- Upper shell of a toy gorilla's right forearm and fist, which also carries a rotor.
- Datum: the rotor's axis; x toward the fist, y outward, z up.
- A carrier hangs inside, under a roof at z = 38.1. Its bearing tube, 5.9 across, rises to z = 40. Its motor stands 10.5 mm off axis, at 170 degrees from x toward y, in a sleeve 11.5 across; the can ends at z = 27.5. Two pegs, 3.0 across, stand 8.5 mm from the axis, square to the motor's direction; a screw boss lies 9.3 mm out, opposite the motor.
- A guard's hub slips over from above: bore radius 12.7 at z = 38.8, 13.3 at z = 31.
- A tray closes it below at z = -2, with screw seats 3.2 across at (4, ±17.3) and (-31, 7), their tops at z = -1.1.
- The upper arm, 20 wide with its top at z = 6, ends at (-45.5, -2.3), heading 55 degrees from x.
- 1 N of lift, falls of 1 m, motor heat. 100,000 a year.

Shell and rotor mount are one polypropylene moulding, so lift passes from the carrier straight into the limb. Walls of 0.7 mm keep it light and let it flex in a crash.

The tower is a cone, 12.3 mm in radius at the top and leaning 3.5 degrees. It leaves the mould easily and has 0.4 mm to the guard's bore. A bulge clears the motor. Holes of 3.2 mm take the carrier's pegs, so the motor can't twist out of line, and a 1.9 mm hole takes the carrier's screw. A rib ends 0.2 mm above the can and stops it from climbing out in a fall. Four holes of 4.5 mm let warm air out of the roof.

Below, three bosses end in spigots that locate the tray. The rear is cut away round the upper arm with 0.15 mm of play. Eight windows save mass, and four fingers and a thumb make the fist.

The model, in FreeCAD:

```python
"""Forearm right. The left one is drawn first, with +y outward, and mirrored at the end: in the result, outward is -y."""

import math
import FreeCAD as App
import Part
from FreeCAD import Vector

WALL = 0.7  # polypropylene shells
DRAFT = 0.7
PLAY = 0.15
SHOULDER_X, SHOULDER_Y = 51.5, 29
FRONT_ROTOR = (87.5, 90, 0)
FOREARM_ANGLE = 35
FRONT_MOTOR_ANGLE = 205
PILOT = 1.35
PILOT_DEPTH = 5.5
CLEARANCE = 1.9
BOSS_D = 3.5
SPIGOT_D, SPIGOT_L, SPIGOT_PLAY = 3.1, 0.9, 0.1  # a boss's tip, which locates it in the other shell's well
FINE_MODULE = 0.3
PINION_TEETH = 11
GEAR_TEETH = 59
GEAR_CENTRES = FINE_MODULE * (PINION_TEETH + GEAR_TEETH) / 2
MOTOR_D = 10
MOTOR_L = 20
MOTOR_Z = 7.5
TUBE_D = 5.4
GUARD_SCREWS = [(0, 8.5), (0, -8.5)]
POD_SCREW = (-9.3, 0)
HUB_TOP = 40
GATE_RELIEF = (2.6, 0.5)
TOWER_TOP, TOWER_R, TOWER_LEAN = HUB_TOP - WALL - GATE_RELIEF[1], 12.3, 3.5
BULGE_TOP, BULGE_R = 30.5, 6.8
VENT_R, VENT_D = 8, 4.5
ARM_BLOCK = (20, 12)
ARM_REACH = (10, 33)
FOREARM = [(-52, -17, 5, 11), (-35, -22, 15.5, 14.5), (-18, -23.5, 21, 16.5), (0, -23.3, 23, 16.7), (17, -22.3, 22.8, 14.5), (35, -19.6, 20.4, 8.5)]
ELBOW = -50
FOREARM_RIM = -2
FIST_RIM = -9
CUFF = [(29, 21.9, -10), (37, 21.2, -10), (30.5, 20.4, 6), (36, 19.8, 5), (31, 14, 11), (35.5, 14, 10)]
FIST = [(31, 19.5, -10), (45, 18.5, -10), (32, 18, 6), (38, 17.6, 6.5), (43.6, 17.6, 1)]
FINGERS, FINGER_PITCH = 4, 9.4
FINGER = [(34, 4.5, -10), (45, 4.5, -10), (45.9, 3.7, -10), (34.2, 4.2, 5), (38.3, 4.2, 6.3), (38.6, 3.5, 7.1), (43.6, 4.2, 0.8), (44.5, 3.5, 1.4)]
THUMB = [(20, -19, -10), (29, -29, -10), (38, -29.5, -10), (41.5, -23, -10), (41, -8, -10), (20, -8, -10), (22, -19, 9), (30, -26.5, 6),
         (36.5, -27.5, 0), (39.5, -22, 0), (33, -18, 9), (22, -9, 9), (32, -9, 9)]
TOWER_RING, TOWER_LUG = (14.6, 18.3), (14.9, 2.4, 29)  # radius and height; reach, half width and height
WRIST_PLATE = [(15, -22, -2.5), (15, -23.6, -2.5), (15.3, -21.8, 8.8), (15.3, -20.6, 9.2), (27, -20.3, -2.5), (27, -22.4, -2.5), (27, -20.7, 5.5), (27, -19.5, 6)]
FOREARM_WINDOWS = [[(15.2, -6.5), (27.5, -7), (27.5, 7), (15.2, 6.5)], [(15, -12.5), (27.5, -11.5), (27.5, -9.5), (19, -9.5)],
                   [(15, 12.5), (19, 9.5), (27.5, 9.5), (27.5, 11.5)],
                   [(-29, -16.5), (-9, -18), (-11.5, -14.8), (-29, -13.7)], [(-44, -14.5), (-33, -16.3), (-32, -13), (-44, -10.5)],
                   [(-27, 12), (-24, 10.3), (-12, 14), (-9.5, 17.3)],
                   [(-38, -7.5), (-21, -9.5), (-21, 4.5), (-38, 1)], [(-46.5, -6.5), (-42, -7), (-42, 2.5), (-46.5, 0)]]
FOREARM_SCREWS = [(4, 17.3), (4, -17.3), (-31, 7)]


def both(points):
    """The points and their mirror images across the middle."""
    return [*points, *((p[0], -p[1], *p[2:]) for p in points[::-1] if p[1])]


def polygon(points):
    """The closed wire through these points."""
    return Part.Wire([Part.makeLine(a, b) for a, b in zip(points, points[1:] + points[:1])])


def beyond(at, normal):
    """A large block that fills the space on the normal's side of a plane."""
    block = Part.makeBox(400, 400, 400, Vector(-200, -200, 0))
    return block.transformed(App.Placement(at, App.Rotation(Vector(0, 0, 1), normal)).toMatrix())


def facets(corners, wall=0):
    """The faceted body over these corners; with a wall, the room inside it, which is open below."""
    corners = [Vector(*p) for p in corners]
    sides = {}  # the outward normal of each side, by the numbers of its corners
    for a in corners:
        for b in corners:
            for c in corners:
                normal = (b - a).cross(c - a)
                if normal.Length < 1e-6:
                    continue
                normal.normalize()
                heights = [(p - a).dot(normal) for p in corners]
                if max(heights) < 1e-6:
                    sides[tuple(k for k, h in enumerate(heights) if h > -1e-6)] = normal
    if not wall:
        faces = []
        for numbers, normal in sides.items():
            points = [corners[k] for k in numbers]
            centre = Vector(0, 0, 0)
            for p in points:
                centre = centre + p * (1 / len(points))
            u = points[0] - centre
            v = normal.cross(u)
            points.sort(key=lambda p: math.atan2((p - centre).dot(v), (p - centre).dot(u)))
            faces.append(Part.Face(polygon(points)))
        return Part.Solid(Part.Shell(faces))
    low = Vector(*(min(p[i] for p in corners) - 1 for i in range(3)))
    high = Vector(*(max(p[i] for p in corners) + 1 for i in range(3)))
    size = high - low
    room = Part.makeBox(size.x, size.y, size.z, low)
    for numbers, normal in sides.items():
        if normal.z > -0.999:
            room = room.cut(beyond(corners[numbers[0]] - normal * wall, normal))
    return room


def inset(points, by):
    """A polygon with its sides moved inward, all alike or each by its own amount."""
    points = [Vector(p[0], p[1], 0) for p in points]
    sides = list(zip(points, points[1:] + points[:1]))
    turn = math.copysign(1, sum(a.cross(b).z for a, b in sides))
    by = by if isinstance(by, list) else [by] * len(points)
    normals = [Vector(0, 0, turn).cross(b - a).normalize() for a, b in sides]
    moved = []
    for k, p in enumerate(points):
        m, n, c = normals[k - 1], normals[k], normals[k - 1].dot(normals[k])
        if c < 0.9999:
            moved.append(p + (m * (by[k - 1] - c * by[k]) + n * (by[k] - c * by[k - 1])) * (1 / (1 - c * c)))
        else:
            moved.append(p + n * by[k])
    return [(p.x, p.y) for p in moved]


def prism(points, start, end, draft=0):
    """A polygon drawn from one level to another, narrowing by the draft."""
    base = polygon([Vector(x, y, start) for x, y in points])
    if not draft:
        return Part.Face(base).extrude(Vector(0, 0, end - start))
    narrowed = inset(points, abs(end - start) * math.tan(math.radians(draft)))
    return Part.makeLoft([base, polygon([Vector(x, y, end) for x, y in narrowed])], True, True)


def oblong(x0, x1, y0, y1):
    return [(x0, y0), (x1, y0), (x1, y1), (x0, y1)]


def post(at, tip, root, d, draft=DRAFT):
    """A round boss or core pin, d across at its tip and wider toward its root."""
    base, way, length = Vector(at[0], at[1], tip), Vector(0, 0, root - tip), abs(root - tip)
    if not draft:
        return Part.makeCylinder(d / 2, length, base, way)
    return Part.makeCone(d / 2, d / 2 + length * math.tan(math.radians(draft)), length, base, way)


def spigot(at, shoulder):
    return post(at, shoulder - SPIGOT_L, shoulder + 0.2, SPIGOT_D, 0)


def pilot(at, mouth, way=1, depth=PILOT_DEPTH):
    return post(at, mouth + way * depth, mouth - way, PILOT - 0.05, 0.55)


def tower(bottom, wall=0):
    """The cone round the carrier, with the motor's bulge toward +x; with a wall, the room in it, where a rib holds the motor down."""
    shrink = 2 * wall
    cone = post((0, 0), TOWER_TOP - wall, bottom, 2 * TOWER_R - shrink, TOWER_LEAN)
    cone = cone.fuse(post((GEAR_CENTRES, 0), BULGE_TOP - wall, bottom, 2 * BULGE_R - shrink, 2))
    if not wall:
        return cone
    rib = prism(oblong(GEAR_CENTRES + MOTOR_D / 2 - 1.1, GEAR_CENTRES + BULGE_R, -WALL / 2, WALL / 2), MOTOR_Z + MOTOR_L + 0.2, BULGE_TOP, -DRAFT)
    return cone.cut(rib)


def hub_holes(bottom):
    """For the bearing tube, the screws and the cooling air, in the tower."""
    vents = [(VENT_R * math.cos(math.radians(angle)), VENT_R * math.sin(math.radians(angle))) for angle in (30, 150, 210, 330)]
    return [post(at, bottom, HUB_TOP + 1, d, 0)
            for spots, d in (([(0, 0)], TUBE_D + 0.62), (GUARD_SCREWS, SPIGOT_D + SPIGOT_PLAY), ([POD_SCREW], CLEARANCE), (vents, VENT_D))
            for at in spots]


FOREARM_PLACE = App.Placement(Vector(*FRONT_ROTOR), App.Rotation(Vector(0, 0, 1), FOREARM_ANGLE))


def on_tower(shape):
    """A shape of the tower, turned to the motor's side of the forearm."""
    return shape.rotated(Vector(0, 0, 0), Vector(0, 0, 1), FRONT_MOTOR_ANGLE - FOREARM_ANGLE)


def in_forearm(x, y):
    p = FOREARM_PLACE.inverse().multVec(Vector(x, y, 0))
    return p.x, p.y


def forearm_body(wall=0):
    low = FIST_RIM - 1 - bool(wall)
    sections = [[(a - 0.4, low), (b + 0.4, low), (b - 1.2, top - 5.5), (b - 7, top - 0.8), ((a + b) / 2, top), (a + 7, top - 0.8),
                 (a + 1.2, top - 5.5)] for _, a, b, top in FOREARM]
    wires = []
    for k, (row, points) in enumerate(zip(FOREARM, sections)):
        before, after = max(k - 1, 0), min(k + 1, len(FOREARM) - 1)
        slopes = [math.hypot(q[0] - p[0], q[1] - p[1]) / (FOREARM[after][0] - FOREARM[before][0])
                  for p, q in zip(sections[before], sections[after])]
        moved = inset(points, [0, *(wall * math.hypot(1, max(slopes[j], slopes[(j + 1) % 7])) for j in range(1, 7))])
        wires.append(polygon([Vector(row[0], y, z) for y, z in moved]))
    arm = Part.makeLoft(wires, True, False, False, 8)
    elbow = Vector(1, 0, -0.1).normalize()
    arm = arm.cut(beyond(Vector(ELBOW, 0, 0) + elbow * wall, elbow * -1))
    arm = arm.cut(beyond(Vector(33.5, 0, 0), Vector(1, 0, 0.05)))
    hand = [facets(corners, wall) for corners in (both(CUFF), both(FIST), THUMB)]
    return arm.fuse([*hand, on_tower(tower(low, wall))]).removeSplitter()


def arm_room(top, bottom, draft):
    """The upper arm's way into the forearm."""
    half = ARM_BLOCK[0] / 2 + PLAY
    return prism([in_forearm(x, y) for x, y in oblong(SHOULDER_X - half, SHOULDER_X + half, SHOULDER_Y + 10, SHOULDER_Y + ARM_REACH[1] + PLAY)], top,
                 bottom, -draft)


def make_forearm_left():
    room = forearm_body(WALL).cut([post(at, FOREARM_RIM + SPIGOT_L, 20, BOSS_D) for at in FOREARM_SCREWS])

    reach, half, high = TOWER_LUG
    forearm = forearm_body().fuse([post((0, 0), TOWER_RING[1], 13, 2 * TOWER_RING[0], 12),
                                   prism(oblong(10, reach, -half, half), 14, high, 3), facets(WRIST_PLATE)])
    finger = facets(both(FINGER))
    forearm = forearm.fuse([finger.translated(Vector(0, (k - (FINGERS - 1) / 2) * FINGER_PITCH, 0)) for k in range(FINGERS)])
    forearm = forearm.removeSplitter().cut(room)

    below = [(-60, FOREARM_RIM), (27, FOREARM_RIM), (32, FIST_RIM), (60, FIST_RIM), (60, -20), (-60, -20)]
    forearm = forearm.cut(Part.Face(polygon([Vector(x, -40, z) for x, z in below])).extrude(Vector(0, 80, 0)))
    forearm = forearm.cut([prism(points, -3, 22) for points in FOREARM_WINDOWS])
    forearm = forearm.cut([on_tower(hole) for hole in hub_holes(TOWER_TOP - 2)])
    forearm = forearm.fuse([spigot(at, FOREARM_RIM + SPIGOT_L) for at in FOREARM_SCREWS])
    forearm = forearm.cut([arm_room(ARM_BLOCK[1] / 2 + PLAY, -5, DRAFT), *(pilot(at, FOREARM_RIM) for at in FOREARM_SCREWS)])
    return forearm.removeSplitter()


part = make_forearm_left()

result = part.mirror(Vector(0, 0, 0), Vector(0, 1, 0))
Part.show(result)
```
